In this fan motor the rotor is a ring that runs round the stator. The part is the ring's iron; aluminium is then cast through it and round it to form the cage.

- Stator: 68 mm outside, 16 mm long, 16 slots with 3.6 mm openings. The air gap is 0.3 mm.
- The casting's outside is turned to 92 mm as a seat, with at least 1 mm of aluminium over the iron.
- The cage needs at least 350 mm² of bar section in all.
- Half of each pole's flux, about 0.18 mWb under load, returns through the iron behind the bars.
- Torque should not pulse as the bars pass the stator's slots.
- The stator's sheets are 68 mm discs of 0.5 mm electrical steel, at the same volume.
- 2,500 rpm on 50 Hz mains.
- Needed: 200,000 a year.

The stator's discs fit the hole of this ring, so both are stamped from the same M400-50A sheet, one round the other, and the hole is not scrap. Thirty-two sheets of 0.5 mm interlock to 16 mm.

The bore is 68.6 mm for the air gap. The outside is 90 mm, which leaves 1 mm of aluminium under the 92 mm seat.

There are 54 round holes of 3 mm, together 382 mm² of bar. At mid-length, 0.8 mm of iron separates them from the bore. That is just over one and a half sheets, about the least that stamps cleanly, and it closes the holes against the molten aluminium. Behind the bars, 6.9 mm of yoke carries the returning flux at 0.18 mWb/(6.9 × 16 × 0.97 mm²) = 1.7 T.

The holes lean by two bar pitches, 13.3 degrees, over the length. Each bar therefore passes a stator opening gradually, which smooths the torque.

The model, in build123d:

```python
"""Rotor stack. The skewed bars are drawn as the tangents of their helices"""

import math
from build123d import *

STACK_Z, STACK_H, STATOR_R, AIR_GAP, YOKE_R = 25, 16, 34, 0.3, 45
BARS, BAR_AT, BAR_D, SKEW_PITCHES = 54, 36.6, 3, 2
STACK_TOP = STACK_Z + STACK_H
STACK_MID = STACK_Z + STACK_H / 2
BORE_R = STATOR_R + AIR_GAP
SKEW = SKEW_PITCHES * 360 / BARS


def section(*corners):
    """A half section through the axis, from corners (r, z) or (r, z, blend radius)."""
    with BuildSketch(Plane.XZ) as sketch:
        Polygon(*[c[:2] for c in corners], align=None)
        for r, z, blend in (c for c in corners if len(c) == 3):
            fillet(sketch.vertices().sort_by_distance((r, z, 0))[0], blend)
    return sketch.sketch.face()


def band(r0, r1, z0, z1, *blend):
    """The half section of a plain ring."""
    return section((r0, z0, *blend), (r1, z0, *blend), (r1, z1, *blend), (r0, z1, *blend))


lean = Vector(0, BAR_AT * math.radians(SKEW), STACK_H)
with BuildPart() as bar:
    with BuildSketch(Plane.XY.offset(STACK_MID)), Locations((BAR_AT, 0)):
        Circle(BAR_D / 2)
    extrude(amount=2 * lean.length, dir=lean.normalized())
with BuildPart() as stack:
    revolve(band(BORE_R, YOKE_R, STACK_Z, STACK_TOP))
    with PolarLocations(0, BARS):
        add(Pos(-lean) * bar.part, mode=Mode.SUBTRACT)

result = stack.part
```
